A tool magazine stands over the right track of a small robot, on a leg of its own. This part steadies its upper half from the deck. Datum: floor under the front axle; x forward, y left, z up; mm.

- Deck top at z = 190.8, with M5 threads at (−115, −20) and (−115, −60).
- Magazine: outer face at y = −165, x from −236 to −202, M5 threads at x = −219, z = 266 and 276.
- Passes between a motor cap, whose rear is at x = −93, and a battery, whose foot starts at x = −124 and its body at x = −138.
- Tracks reach up to z = 230. The arm's shoulder swings over everything at z = 306.
- Tools are snapped in and out with about 50 N, in any direction.
- Three M3 fixing points for small accessories.
- Outdoors, wet; 100 a year.

Everything here is a path: up from the deck through a 30 mm gap, then out and back to the magazine. A strip of 3 mm sheet does it in one piece. 5052-H32 takes the foot's tight bend, 4 mm inside, without cracking and stands rain. Laser, press brake and rolls need no tool of their own.

The strip stands on edge from z = 246 to 298, which leaves 16 mm over the tracks and 8 mm under the swinging shoulder. It rises at x = −100, 7 mm behind the motor cap, and turns outward and rearward in two rolls of 45 mm inside radius. It ends flat against the magazine's outer face.

The worst pull is 50 N at the magazine's screws, level and square to the line from the strip's root at the foot's outer edge. The screws lie 119 mm behind that root and 95 mm outward of it, a lever of √(119² + 95²) = 152 mm: 50 × 152 / (52 × 3² / 6) = 97 MPa, well under the sheet's yield of about 190. The foot is 64 mm wide and takes both deck screws. The three accessory holes sit on the first roll.

The part in build123d (millimetres):

```python
"""Right wing."""

import math
from build123d import *

WALL_TOP = 186
DECK_Z = WALL_TOP + 0.8
DECK_T = 4
WING_X, WING_KNEE, WING_Y, WING_END, WING_Z, WING_T = -100, (100, -186), 168, -240, (246, 298), 3
WING_ROLL, WING_SCREWS = 45, [(-115, 20), (-115, 60)]
WING_BLANK_ANGLE, WING_BLANKS = 23, (258, 274, 290)  # threads for accessories on its first roll, closed by screws
TOWER_X = -219
TOWER_Z = (252, 416)
TOWER_SCREWS = [(0, 14), (0, 24)]
CLEAR = {2.5: 2.9, 3: 3.4, 4: 4.5, 5: 5.5, 6: 6.6}
CUT = Mode.SUBTRACT
UP = (0, 0, 1)


def polar(radius, angle, centre=(0, 0)):
    return centre[0] + radius * math.cos(math.radians(angle)), centre[1] + radius * math.sin(math.radians(angle))


def about(centres, spots):
    """A hole pattern repeated at each centre."""
    return [(cx + x, cy + y) for cx, cy in centres for x, y in spots]


def rounded(*corners):
    """A face through corners (x, y) or (x, y, radius)."""
    ends = []
    for before, here, after in zip(corners[-1:] + corners[:-1], corners, corners[1:] + corners[:1]):
        p, radius = Vector(here[:2]), here[2] if len(here) > 2 else 0
        u, v = (Vector(before[:2]) - p).normalized(), (Vector(after[:2]) - p).normalized()
        half = math.radians(u.get_angle(v)) / 2
        reach = radius / math.tan(half)
        ends.append((p + u * reach, p + (u + v).normalized() * (radius / math.sin(half) - radius) if radius else None, p + v * reach))
    edges = []
    for (start, middle, end), (onward, _, _) in zip(ends, ends[1:] + ends[:1]):
        if middle is not None:
            edges.append(Edge.make_three_point_arc(start, middle, end))
        if (onward - end).length > 1e-6:
            edges.append(Edge.make_line(end, onward))
    face = Face(Wire(edges))
    return face if face.normal_at().Z > 0 else -face


def lay(axis, spot=(0, 0), at=0, side=1):
    """A place with its z along side * axis. On X a spot is (y, z), on Y (x, z), on Z (x, y); axis may also be a plane."""
    plane = {"X": Plane.YZ.offset(at), "Y": Plane.XZ.offset(-at), "Z": Plane.XY.offset(at)}[axis] if isinstance(axis, str) else axis.offset(at)
    turned_over = (side < 0) != (isinstance(axis, str) and axis == "Y")
    return plane.location * Pos(*spot) * Rot(180 * turned_over, 0, 0)


def prism(axis, a, b, face, mode=Mode.ADD):
    """Extrudes a face along an axis from a to b."""
    place = lay(axis, at=a, side=-1 if isinstance(axis, str) and axis == "Y" else 1)
    extrude(place * face, amount=abs(b - a), dir=Plane(lay(axis, side=1 if b > a else -1)).z_dir, mode=mode)


def half_section(profile):
    """The face of a profile of (diameter, z) or (diameter, z, chamfer)."""
    points = [Vector(p[0] / 2, p[1]) for p in profile]
    corners = []
    for k, p in enumerate(points):
        size = profile[k][2] if len(profile[k]) > 2 else 0
        corners += [p + (q - p).normalized() * size for q in (points[k - 1], points[(k + 1) % len(points)])] if size else [p]
    return Face(Wire.make_polygon([(p.X, 0, p.Y) for p in corners]))


def bored(axis, spots, a, b, profile):
    """Cuts a round hollow of (diameter, depth) at each spot, from the face at a toward b."""
    tool = Solid.revolve(half_section([(0, profile[0][1]), *profile, (0, profile[-1][1])]), 360, Axis.Z)
    with Locations(*[lay(axis, spot, a, 1 if b > a else -1) for spot in spots]):
        add(tool, mode=CUT)


def holes(axis, spots, d, a, b):
    bored(axis, spots, a, b, [(d, 0), (d, abs(b - a))])


def inset(line, depth):
    """The corners of an open line, moved to its left by depth."""
    ways = [(Vector(b) - Vector(a)).normalized().rotate(Axis.Z, 90) for a, b in zip(line, line[1:])]
    shifts = [(u + v) / (1 + u.dot(v)) for u, v in zip(ways[:1] + ways, ways + ways[-1:])]
    return [(x + depth * s.X, y + depth * s.Y) for (x, y), s in zip(line, shifts)]


def strip(line, thickness, radius):
    """The section of a bent sheet: line is one face, and the sheet lies to its left (to its right, if thickness is negative)."""
    turns = [(Vector(b) - Vector(a)).cross(Vector(c) - Vector(b)).Z * thickness > 0 for a, b, c in zip(line, line[1:], line[2:])]
    near, far = [[0, *(radius + abs(thickness) * (turn == outer) for turn in turns), 0] for outer in (True, False)]
    return rounded(*[(*p, r) for p, r in zip(line, near)], *[(*p, r) for p, r in zip(inset(line, thickness), far)][::-1])


WING_LINE = [(WING_X, 8), (WING_X, WING_KNEE[0]), (WING_KNEE[1], WING_Y), (WING_END, WING_Y)]
WING_FOOT_Z, WING_FOOT = DECK_Z + DECK_T, (8, 72, -123)


def wing_roll(side):
    """A plane that touches the wing's first roll; its x is up."""
    radius, knee = WING_ROLL + WING_T, math.atan2(WING_X - WING_KNEE[1], WING_Y - WING_KNEE[0])
    (x, y), (u, v) = polar(radius, WING_BLANK_ANGLE, (WING_X - radius, WING_KNEE[0] - radius * math.tan(knee / 2))), polar(1, WING_BLANK_ANGLE)
    return Plane((x, side * y, 0), UP, (u, side * v, 0))


def make_left_wing():
    y0, y1, heel = WING_FOOT
    with BuildPart() as wing:  # steadies a tool magazine over the track
        prism("Z", *WING_Z, strip(WING_LINE, WING_T, WING_ROLL))
        prism("Y", y0, y1, strip([(WING_X, WING_Z[0]), (WING_X, WING_FOOT_Z), (heel, WING_FOOT_Z)], -WING_T, WING_T + 1))
        holes("Z", WING_SCREWS, CLEAR[5], WING_FOOT_Z + WING_T, WING_FOOT_Z)
        holes("Y", about([(TOWER_X, TOWER_Z[0])], TOWER_SCREWS), CLEAR[5], WING_Y, WING_Y - WING_T)
        holes(wing_roll(1), [(z, 0) for z in WING_BLANKS], 3, 0, -WING_T - 0.1)
    return wing.part


with BuildPart() as wing:
    add(make_left_wing())
    mirror(about=Plane.XZ, mode=Mode.REPLACE)

result = wing.part
```
